At a robot arm's elbow the forearm leaves the joint at a right angle. This piece makes the turn. Zero is where the joint's axis crosses the forearm's.

Along the joint's axis, the output hub stops against the piece at 72.5 mm. Its spigot is 99 mm across and reaches 14 mm inward, with twelve radial M4 threads 5.75 mm in from the stop; seen from the joint they stand 30° apart, anticlockwise from 15° off the forearm's line, except the first, which is shifted by 8° to 23°. A 1.5 mm elastic band will cover the screws and should end flush with the joint's 115 mm barrel.

Along the forearm, an aluminium tube of 84 mm, turned down to 83 mm at its end, starts at 66 mm. It is bonded in and must not twist; 10 mm from its end, on the side away from the joint, it has a 4 mm hole for a dowel. Four thin leads pass from one mouth to the other.

The joint's peak is 200 N m. Low weight matters, and so does a smooth outside that is easy to wipe. 50 a year.

A hollow corner with two round mouths would waste most of a solid block, and 50 a year justifies a pattern. So it is sand cast in A356 round one core, with walls of about 5.5 mm except round the tube's socket, then milled at both mouths and drilled in a jig.

A half ball of 57.5 mm radius closes the corner without a sharp edge and matches the 115 mm barrel. The neck is cut down to 112 mm over its last 11.5 mm for the band. Its bore is 99 mm and 15 mm deep, 1 mm deeper than the spigot, so the hub seats on its face.

The tube's socket is 83.2 mm and 21 mm deep, which leaves 0.1 mm of adhesive all round. A 4 mm dowel hole fixes the tube's angle. As drawn, the leg stays 112 mm across round the socket, so the wall there is 14.4 mm and the piece about 0.15 kg heavier than it need be. Before the pattern is made, the outside must taper to 95 mm by the socket's floor at 66 mm, which leaves 5.9 mm of wall; a dowel 10 mm long then suits. The mouth is the thinnest place, 90 mm over 83.2: 200 N m gives about 10 MPa there. Stiffness and casting set the wall, not strength.

The part in build123d (millimetres):

```python
"""Elbow fitting."""

from dataclasses import dataclass
from functools import cache
from build123d import *

GAP = 0.5  # between a housing and the neck that turns against it
LEAD_IN = 0.5
PIN_PRESS = 0.02
BOND, LAP_CUT = 0.2, 0.5  # play of a bonded tube, and what is turned off its wall at each lap
ODD_SCREW = 8  # degrees by which one screw of each neck stands off its pitch, so that a spigot goes in one way only
BAND_T = 1.5
CAST_WALL = 5.5
STAR_T = 1.9
CLUTCH_T = 1.21
CLUTCH_SHIM = 0.5
PLUNGER_D = 5
HEAD_T = 1.6
END_PLATE, BEARING_LIP, PRELOAD_ROOM = 5, 1.2, 0.8
ENCODER_GAP = 0.6
ENCODER_HUB = 11
HEAD_POST = 14
BOARD_POST = 12


@dataclass(frozen=True)
class Joint:
    """One size of joint module. Its origin is where the branch (+x) meets the axis; the output is at -z, the cap at +z."""

    name: str
    barrel: float  # outside diameter
    nose: float  # to the output face
    shoulder: float  # along the branch
    band: float
    rim: float  # height of the cap's seam on the axis
    crown: float
    cap_screws: tuple
    spigot: float  # all that follows lies inside
    cup: float
    neck_screws: tuple  # count, thread, length
    seal: tuple  # bore, outside, width
    hub_floor: float
    hub_screws: tuple  # count, thread, length, radius
    gear_size: int
    ratio: int
    gear_body: tuple  # diameter, length
    gear_flange: tuple
    gear_pilot: tuple
    gear_screws: tuple  # count, thread, length, radius
    output_ring: tuple  # bore, outside, width
    pitch_d: float
    web: float
    stator: tuple  # outside, bore, stack, end turns
    rotor_bore: float
    bearing: tuple  # number, bore, outside, width
    wire_tube: tuple  # outside, bore
    room: float  # bore behind the motor
    post_r: float
    cap_post: float
    star_r: float
    disc_spring: tuple  # bore, outside, thickness, free and fitted height
    circlip: tuple  # DIN 471: groove, thickness, radial width
    board_r: float
    board_post_r: float
    window: float
    harness: float

    r = property(lambda j: j.barrel / 2)
    neck_r = property(lambda j: j.r - BAND_T)
    neck = property(lambda j: j.band - GAP)
    port = property(lambda j: j.shoulder + j.neck)
    spigot_length = property(lambda j: j.band + 2)
    collar_z = property(lambda j: -j.nose - GAP)
    output_z = property(lambda j: j.hub_floor - j.nose)
    flange_z = property(lambda j: j.output_z + j.gear_body[1])
    seat_z = property(lambda j: j.flange_z + j.gear_flange[1])
    journal_z = property(lambda j: j.seat_z + 0.3)
    web_z = property(lambda j: j.seat_z + j.web)
    retainer_r = property(lambda j: j.bearing[2] / 2 + 4.5)  # of its screws
    stack_z = property(lambda j: j.web_z + 1 + j.stator[3])
    ledge_z = property(lambda j: j.stack_z + j.stator[2] + j.stator[3] + 1)
    plate_z = property(lambda j: j.ledge_z + END_PLATE)
    rear_bearing_z = property(lambda j: j.plate_z - BEARING_LIP - PRELOAD_ROOM - j.bearing[3])
    star_z = property(lambda j: j.plate_z + 4)
    clutch_z = property(lambda j: j.star_z - CLUTCH_T)
    spring_z = property(lambda j: j.star_z + STAR_T + CLUTCH_T)
    shim_z = property(lambda j: j.spring_z + j.disc_spring[4])
    circlip_z = property(lambda j: j.shim_z + CLUTCH_SHIM)
    encoder_z = property(lambda j: j.circlip_z + j.circlip[1] + 0.1)
    head_z = property(lambda j: j.plate_z + HEAD_POST)
    shaft_end_z = property(lambda j: j.head_z - ENCODER_GAP)
    board_z = property(lambda j: j.head_z + HEAD_T + BOARD_POST)
    tube_z = property(lambda j: j.output_z - 6)
    tube_length = property(lambda j: round(j.head_z + ENCODER_HUB - j.tube_z))
    window_z = property(lambda j: j.plate_z + 1 + j.window / 2)
    boss_z = property(lambda j: j.plate_z + j.cap_post)
    brake_r = property(lambda j: j.star_r + PLUNGER_D / 2 + 0.5)
    leads_r = property(lambda j: j.stator[0] / 2 - 7)
    drive_d = property(lambda j: j.bearing[1] - 1)  # the shaft's ends, with two flats
    drive_flats = property(lambda j: j.bearing[1] - 2.4)


MEDIUM = Joint(
    "Elbow", barrel=115, nose=75, shoulder=80, band=12, rim=48, crown=82, cap_screws=(90, 210, 330),
    spigot=99, cup=84, neck_screws=(12, 4, 12), seal=(95, 109, 8), hub_floor=12, hub_screws=(8, 6, 20, 23),
    gear_size=25, ratio=100, gear_body=(86, 36), gear_flange=(107, 10), gear_pilot=(67, 3), gear_screws=(10, 5, 18, 48),
    output_ring=(24, 72, 18), pitch_d=62, web=12, stator=(94, 58, 16, 6), rotor_bore=42, bearing=(6804, 20, 32, 7),
    wire_tube=(14, 11), room=107, post_r=50, cap_post=40, star_r=24, disc_spring=(20.4, 40, 1, 2.3, 2), circlip=(18, 1.2, 2.5),
    board_r=46, board_post_r=40, window=16, harness=6)
FORE_TUBE = 84
SOCKET_DEPTH = 21
LINK_PIN = 4
SOCKET_PIN = 10
FITTING_SHOULDER, FITTING_D, FITTING_COLLAR, FITTING_END = 61, 112, 80, 87
PITCH = {2.5: 0.45, 3: 0.5, 4: 0.7, 5: 0.8, 6: 1, 8: 1.25}
CLEAR = {2.5: 2.9, 3: 3.4, 4: 4.5, 5: 5.5, 6: 6.6, 8: 9}
SUNK_HEAD = {3: (6.72, 2), 4: (8.96, 2.5), 5: (11.2, 3)}  # ISO 10642
SUNK_BY = 0.3
FLIP = Rot(180, 0, 0)


@dataclass(frozen=True)
class Bore:
    """Like holes. Each place lies on the surface, with its z pointing out of the metal."""

    places: list
    d: float
    depth: float
    tap: bool = False
    ream: bool = False
    blind: bool = False
    sink: float = 0
    fine: float = 0  # the pitch, if it isn't the coarse one

    @property
    def pitch(self):
        return self.fine or PITCH[self.d]

    @property
    def drilled(self):
        """The depth of the drill's full diameter."""
        return self.depth + (2 * self.pitch if self.tap else 1 if self.ream else 0) * self.blind


def drill(*bores):
    for bore in bores:
        r, over = bore.d / 2, 0.2
        mouth = [(r, r - bore.sink / 2), (bore.sink / 2 + over, over)] if bore.sink else [(r, over)]
        pilot_r = r - (bore.pitch / 2 if bore.tap else 0.1)
        floor = [(0, -bore.drilled), (pilot_r, -bore.drilled), (pilot_r, -bore.depth)] if bore.drilled > bore.depth else [(0, -bore.depth)]
        cutter = revolve(shape([*floor, (r, -bore.depth), *mouth, (0, over)]), Axis.Z, mode=Mode.PRIVATE)
        with Locations(*bore.places):
            add(cutter, mode=Mode.SUBTRACT)


def polar(r, angles, z=0, turn=Rot()):
    return [Rot(0, 0, a) * Pos(r, 0, z) * turn for a in angles]


def spaced(count, first=0.0):
    return [(k + first) * 360 / count for k in range(count)]


def radial(r, angles, z):
    return polar(r, angles, z, Rot(0, 90, 0))


def broken(points):
    """A profile in which each corner (r, z, c) has a chamfer of c."""
    out = []
    for before, point, after in zip(points[-1:] + points[:-1], points, points[1:] + points[:1]):
        corner = Vector(point[:2])
        ends = [corner + (Vector(other[:2]) - corner).normalized() * point[2] for other in (before, after)] if len(point) == 3 else [corner]
        out += [(round(p.X, 4), round(p.Y, 4)) for p in ends]
    return out


def shape(points, plane=Plane.XZ, corner=0):
    """A polygon as a sketch; on XZ it is the half section of a turned piece."""
    with BuildSketch(plane) as sketch:
        Polygon(*broken(list(points)), align=None)
        if corner:
            fillet(sketch.vertices(), corner)
    return sketch.sketch


def annulus(bore, outside, z0, z1):
    return shape([(bore / 2, z0), (outside / 2, z0), (outside / 2, z1), (bore / 2, z1)])


def neck_angles(j):
    odd, *others = spaced(j.neck_screws[0], 0.5)
    return [odd + ODD_SCREW, *others]


def neck_bores(j, at=Pos()):
    """The ring of countersunk holes in a neck whose end face is the XY plane of at."""
    _, d, _ = j.neck_screws
    places = [at * p for p in radial(j.neck_r, neck_angles(j), -j.neck / 2)]
    return Bore(places, CLEAR[d], j.neck_r - j.spigot / 2 + 1, sink=SUNK_HEAD[d][0] + 2 * SUNK_BY)


def socket_d(tube_d):
    return tube_d - 2 * LAP_CUT + BOND


def socket_pin_bore(mouth, outside_r, tube_d):
    """In a socket along x, on the side that looks along -z."""
    return Bore([Pos(mouth - SOCKET_DEPTH + SOCKET_PIN, 0, -outside_r) * FLIP], LINK_PIN - PIN_PRESS, outside_r - socket_d(tube_d) / 2 + 0.5, ream=True)


FITTING_PIN = socket_pin_bore(FITTING_END, FITTING_D / 2, FORE_TUBE)
FITTING_PORT = FITTING_SHOULDER + MEDIUM.neck


def domed(r, rest):
    """A half section that starts with a half ball about the origin."""
    with BuildSketch(Plane.XZ) as sketch:
        with BuildLine():
            RadiusArc((0, -r), (r, 0), -r)
            Polyline((r, 0), *rest, (0, rest[-1][1]), (0, -r))
        make_face()
    return sketch.sketch


@cache
def fitting_skin(extra=0):
    """The forearm's elbow: a ball with one leg up to the joint (+z) and one along the forearm (+x)."""
    r, lip = FITTING_D / 2, FORE_TUBE / 2 + 3
    with BuildPart() as skin:
        revolve(Rot(0, 0, 180) * domed(MEDIUM.r, [(MEDIUM.r, FITTING_PORT + extra)]), Axis.Z)
        stock = [(FITTING_END + 2, lip - 1), (FITTING_END + extra, lip - 1)] if extra else []
        revolve(shape([(0, 0), (0, r), (FITTING_COLLAR, r, 1.5), (FITTING_END, lip), *stock, (FITTING_END + extra, 0)]), Axis.X)
        fillet(skin.edges().filter_by(GeomType.BSPLINE), 3)
    return skin.part


def fitting_room(beyond=0):
    wide, neck, throat = MEDIUM.r - CAST_WALL, MEDIUM.spigot / 2 - 2.5, FORE_TUBE / 2 - LAP_CUT - 2.5
    socket = FITTING_END - SOCKET_DEPTH
    with BuildPart() as room:
        revolve(domed(wide, [(wide, FITTING_SHOULDER - 12), (neck, FITTING_SHOULDER - 6), (neck, FITTING_PORT + beyond)]), Axis.Z)
        revolve(shape([(0, 0), (0, wide - 2), (socket - 14, wide - 2), (socket - 3, throat), (FITTING_END + beyond, throat), (FITTING_END + beyond, 0)], Plane.XY), Axis.X)
    return room.part


@cache
def make_elbow_fitting():
    j, bore_r, socket_r = MEDIUM, MEDIUM.spigot / 2, socket_d(FORE_TUBE) / 2
    floor, socket = FITTING_PORT - j.spigot_length - 1, FITTING_END - SOCKET_DEPTH
    with BuildPart() as fitting:
        add(fitting_skin())
        add(fitting_room(), mode=Mode.SUBTRACT)
        revolve(shape([(0, FITTING_PORT), (bore_r + LEAD_IN, FITTING_PORT), (bore_r, FITTING_PORT - LEAD_IN), (bore_r, floor), (0, floor)]), Axis.Z, mode=Mode.SUBTRACT)
        revolve(annulus(2 * j.neck_r, j.barrel + 4, FITTING_SHOULDER, FITTING_PORT), Axis.Z, mode=Mode.SUBTRACT)
        revolve(shape([(FITTING_END, 0), (FITTING_END, socket_r + LEAD_IN), (FITTING_END - LEAD_IN, socket_r), (socket, socket_r), (socket, 0)], Plane.XY), Axis.X, mode=Mode.SUBTRACT)
        drill(neck_bores(j, Pos(0, 0, FITTING_PORT)), FITTING_PIN)
    return fitting.part


result = make_elbow_fitting()
```
